A waterjet boat needs a flat strip in its bottom that carries the jet's intake. The datum is the middle of the intake on the strip's inner face, with y aft. The strip fills the space between two sloping bottom plates of 25 mm polypropylene and joins them watertight: half-width 12 mm at y -1,728, 131 at -984, 188 at -300 and 257 at the transom, y 522. The duct's opening is 270 wide and 600 long. Twenty jet bolts pass through in 18 mm steel sleeves: seven a side at x ±157, pitched 95, and three at each end at x 0 and ±95, y ±325. Their heads lie in a metal frame, 350 x 700 x 10 mm with 40 mm corners, which must not stand out into the flow. The jet pushes with up to 12 kN, in salt water. Six are needed a year.

The strip has to be welded to polypropylene, so I make it of the same 25 mm plate. A laser would leave melted, tapered edges in polypropylene this thick, so a router cuts outline and opening as well as what has depth, and the sleeve holes are drilled in a jig. The cutter leaves the opening's four corners round, so they are squared with a chisel.

On the outer face I sink a 10 mm rebate with 0.3 mm of play all round, so the metal frame lies flush. That leaves 15 mm of plate under it. The sleeve holes are 18.5 mm. If the sleeves alone carry the thrust, the bearing pressure is 12,000 / (20 x 18 x 15) = 2.2 MPa, low enough for a plastic that creeps.

Both long edges are bevelled on the outside, 30 degrees from square, down to a 3 mm root face, so the seam can be filled through its thickness. Near the front corners of the rebate the bevel just runs into it at the outer face. The weld must be dressed there before the frame goes in.

The model, in build123d:

```python
"""Keel pad. About the middle of the intake, on its inner face."""

import math
from typing import NamedTuple
from build123d import *

PLATE = 25  # shell, house, deck and frames
ROOT_FACE, BEVEL_RUN_OUT, BEVEL_LAND = 3, 15, 1
BEVEL_PITCH = 80
PAD_BEVEL = 30
PLAY = 0.3  # a side, in slots and round pipes
FAR = 12000  # beyond the boat
LAND = 30  # straight between two rolls
KNUCKLE = 1048  # top of the fender, where the sides begin to lean in
SHOULDER, SHOULDER_ANGLE = (640, 1500, KNUCKLE), 20
SIDE_FORE = [(8990, 6.8)]
SIDE_AFT = [(8030, 15.9), (22970, 4.7), (38580, 4.7)]
HOUSE_RAKE, HOUSE_SWEEP = 35, 1.75  # of the upper side's straight lines
UPPER_FORE = [(4320, 14.5)]
UPPER_AFT = [(5630, 18.7), (14280, 6.1), (28090, 5.3)]
MIDSHIP = 5300
DEADRISE = 14.5
FOREFOOT = 2800
BOTTOM_FORE = [(FOREFOOT, 2.2, (2900, 10)), (1560, 1.86, (1700, 9)), (1000, 1.78, (750, 17)), (595, 1.65, (940, 28.4))]
BOTTOM_AFT = [(19800, 4.9)]
CHINE, STRAKE_ANGLE, STRAKE_SWEEP = (1173, MIDSHIP, 371), 64, 1.35  # the strake is one band from the transom to the stem, where it tapers out
STRAKE_FORE = [(12800, 6.2), (6000, 7.1), (5100, 5.9), (6500, 13.2)]
STRAKE_AFT = [(23700, 6.7)]
PAD_AT, PAD_SLOPE = (0, 7650, 203), 6.3  # flat keel pad that leads water to the jet
STERN, TRANSOM_RAKE = 8795, 15
BULWARK_LOW = 1335
KEEL_END = 6280
SPACER_HOLE = 18.5
INTAKE_Y = 350
INTAKE = (270, 600)
INTAKE_CORNER, INTAKE_FRAME, FRAME_T = 40, (350, 700), 10
INTAKE_BOLTS = [(x, y) for x in (-157, 157) for y in range(-285, 286, 95)] + [(x, y) for x in (-95, 0, 95) for y in (-325, 325)]
HANG = (Align.CENTER, Align.CENTER, Align.MAX)
SIDES = (1, -1)
X, Y, Z = Vector(1, 0, 0), Vector(0, 1, 0), Vector(0, 0, 1)


def tan(degrees):
    return math.tan(math.radians(degrees))


def unit(degrees):
    return math.cos(math.radians(degrees)), math.sin(math.radians(degrees))


def across(y):
    """A station: sketch in (x, z), extrude forward."""
    return Plane.XZ.offset(-y)


def level(z):
    return Plane.XY.offset(z)


def facing(at, normal, x_dir=(1, 0, 0)):
    return Plane(at, x_dir=x_dir, z_dir=normal).location


def block(x0, x1, y0, y1, z0, z1):
    return Solid.make_box(x1 - x0, y1 - y0, z1 - z0, Plane((x0, y0, z0)))


def drill(places, diameter, depth):
    """Holes into the piece that is being built, down from each place."""
    with Locations(*places):
        Cylinder(diameter / 2, depth, align=HANG, mode=Mode.SUBTRACT)


def transom_y(z):
    return STERN - (BULWARK_LOW - z) * tan(TRANSOM_RAKE)


TRANSOM = Plane((0, transom_y(0), 0), x_dir=(-1, 0, 0), z_dir=(0, 1, -tan(TRANSOM_RAKE)))
PAD = Plane(PAD_AT, x_dir=(1, 0, 0), z_dir=(0, -tan(PAD_SLOPE), 1))
HEADING = Vector(*unit(90 - SHOULDER_ANGLE))
UPRIGHT = Vector(0, 0, 1)
RAKED = Vector(0, tan(HOUSE_RAKE), 1)
ATHWART = Vector(1, 0, tan(DEADRISE))
BILGE = Vector(1, 0, tan(STRAKE_ANGLE))


class Roll(NamedTuple):
    """A plane that rolls away: its outward normal, a start, the way of its straight lines, its (radius, degrees), and the way that it goes."""

    out: Vector
    start: Vector
    ruling: Vector
    turns: list
    way: Vector


def roll_section(roll):
    """x the way that it goes, y out."""
    run = roll.out.cross(roll.ruling).normalized()
    run *= math.copysign(1, run.dot(roll.way))
    return Plane(roll.start, x_dir=run, z_dir=run.cross(roll.out))


def roll_end(roll):
    """The plane that a roll of one turn ends on."""
    section, (radius, angle) = roll_section(roll), roll.turns[0]
    cos, sin = unit(angle)
    return Plane(section.from_local_coords((LAND + radius * sin, radius * (cos - 1))), z_dir=section.x_dir * sin + section.y_dir * cos)


def rolled(roll):
    """All that lies inside a roll."""
    with BuildPart() as room:
        with BuildSketch(roll_section(roll)):
            with BuildLine():
                edge = Line((-FAR, 0), (LAND, 0))
                for k, (radius, angle) in enumerate(roll.turns, 1):
                    edge = JernArc(edge @ 1, edge % 1, radius, -angle)
                    edge = Line(edge @ 1, edge @ 1 + (edge % 1) * (LAND if k < len(roll.turns) else FAR))
                Polyline(edge @ 1, ((edge @ 1).X, -2 * FAR), (-FAR, -2 * FAR), (-FAR, 0))
            make_face()
        extrude(amount=FAR, both=True)
    return room.part


def bottom_rolls():
    """The forward ones, each on the plane that the one before ends on, and then the after one."""
    aft = Roll(Vector(tan(DEADRISE), 0, -1), (0, MIDSHIP, PLATE), ATHWART, BOTTOM_AFT, Y)
    plane, rolls = Plane(aft.start, z_dir=aft.out), []
    for y, sweep, turn in BOTTOM_FORE:
        start, further = (Axis((x, y + x * sweep, 0), Z).intersect(plane) for x in (0, 1))
        rolls.append(Roll(plane.z_dir, start, (further - start).normalized(), [turn], -Y))
        plane = roll_end(rolls[-1])
    return [*rolls, aft]


def roll_pair(start, fore_ruling, fore, aft_ruling, aft, out):
    return [Roll(out, start, fore_ruling, fore, -Y), Roll(out, start, aft_ruling, aft, Y)]


SURFACES = {
    "side": roll_pair(SHOULDER, UPRIGHT, SIDE_FORE, UPRIGHT, SIDE_AFT, HEADING.cross(UPRIGHT)),
    "upper": roll_pair(SHOULDER, RAKED - HEADING * HOUSE_SWEEP, UPPER_FORE, RAKED, UPPER_AFT, HEADING.cross(RAKED)),
    "strake": roll_pair(CHINE, BILGE + Y * STRAKE_SWEEP, STRAKE_FORE, BILGE, STRAKE_AFT, Vector(tan(STRAKE_ANGLE), 0, -1)),
    "bottom": bottom_rolls(),
}


def trimmed(room, rolls):
    for roll in rolls:
        room = (room & rolled(roll)).solid()
    return room


def within(surface, z0, z1):
    *fore, aft = SURFACES[surface]
    joint = aft.start[1]
    room = trimmed(block(0, 1300, 0, joint, z0, z1), fore) + trimmed(block(0, 1300, joint, FAR, z0, z1), [aft])
    return room.solid().split(TRANSOM, Keep.BOTTOM)


LOWER = ((within("side", 0, KNUCKLE) & within("strake", 0, KNUCKLE)).solid() & within("bottom", 0, KNUCKLE)).solid().split(PAD)


class Bevel(NamedTuple):
    """A flank of a weld groove. It rises at its angle from the toe, a curve on the plane, and the plate lies to the toe's left."""

    plane: Plane
    toe: Edge
    angle: float
    rise: float


def bevel(seam, up, into, angle, out, down, spare, side=1):
    """The toe lies so far out from and down from the points of the seam. into is the way to the plate, and spare how far the seam strays upward."""
    up, into, *seam = (Vector(side * v.X, v.Y, v.Z) for v in (up, into, *seam))
    out, down = out + BEVEL_LAND / 2, down + BEVEL_LAND / 2 * tan(angle)  # it starts clear of the plate
    plane = Plane(sum(seam, Vector()) / len(seam) - up * down, z_dir=up)
    way = 1 if (seam[-1] - seam[0]).cross(into).dot(up) > 0 else -1
    line = Edge.make_spline([(p.X, p.Y) for p in map(plane.to_local_coords, seam[::way])])
    toe = [line @ t + (line % t).cross(UPRIGHT) * out for t in shares(0, 1)]
    return Bevel(plane, Edge.make_spline([toe[0] - (line % 0) * BEVEL_RUN_OUT, *toe, toe[-1] + (line % 1) * BEVEL_RUN_OUT]), angle, down + spare)


def shares(start, end, steps=40):
    return [start + (end - start) * k / steps for k in range(steps + 1)]


def bevelled(blank, bevels, pitch=BEVEL_PITCH):
    with BuildPart() as plate:
        add(blank)
        for plane, toe, angle, rise in bevels:
            with BuildSketch(*(plane.location * facing(toe @ t, toe % t, UPRIGHT.cross(toe % t)) for t in shares(0, 1, max(40, round(toe.length / pitch))))):
                Polygon((-BEVEL_LAND, 0), (0, 0), (rise / tan(angle), rise), (-BEVEL_LAND, rise), align=None)
            loft(mode=Mode.SUBTRACT)
    return plate.part


def faired(edge):
    return Edge.make_spline([edge @ (k / 24) for k in range(25)]) if edge.geom_type == GeomType.ELLIPSE else edge


def cut_at(plane, *rooms):
    """The section of the rooms on a plane, as a sketch on that plane."""
    faces = [f for room in rooms for f in (room & Face.make_rect(2 * FAR, 2 * FAR, plane)).faces()]
    faces = [Face(Wire([faired(e) for e in plane.to_local_coords(f).edges()])) for f in faces]
    return Sketch() + [f if f.normal_at().Z > 0 else -f for f in faces]


def both_sides(half):
    with BuildSketch() as whole:
        add(half)
        mirror(about=Plane.YZ)
    return whole.sketch


def spread(places, holes, z=0):
    return [place * Pos(*hole, z) for place in places for hole in holes]


PAD_PLAN = cut_at(Plane(PAD.location * Pos(0, INTAKE_Y)), LOWER.split(across(KEEL_END), Keep.BOTTOM))


def pad_blank():
    plan = both_sides(PAD_PLAN)
    with BuildPart() as pad:
        with BuildSketch():
            add(plan)
            Rectangle(*INTAKE, mode=Mode.SUBTRACT)
        extrude(amount=-PLATE)
        drill(spread([Pos()], INTAKE_BOLTS), SPACER_HOLE, PLATE)
    return pad.part


def pad_bevels():
    """Both long edges, on the outside"""
    edge = Wire([e for e in PAD_PLAN.edges() if e.center().X > 1 and abs((e % 0.5).Y) > 0.5])
    seam = [edge @ t - Z * PLATE for t in shares(0, 1)]
    return [bevel(seam, -Z, -X, 90 - PAD_BEVEL, 0, PLATE - ROOT_FACE, 1, side) for side in SIDES]


plate = bevelled(pad_blank(), pad_bevels())
with BuildPart() as pad:
    add(plate)
    with BuildSketch(level(-PLATE)):
        RectangleRounded(*(size + 2 * PLAY for size in INTAKE_FRAME), INTAKE_CORNER + PLAY)  # the intake frame lies flush
    extrude(amount=FRAME_T, mode=Mode.SUBTRACT)

result = pad.part
```
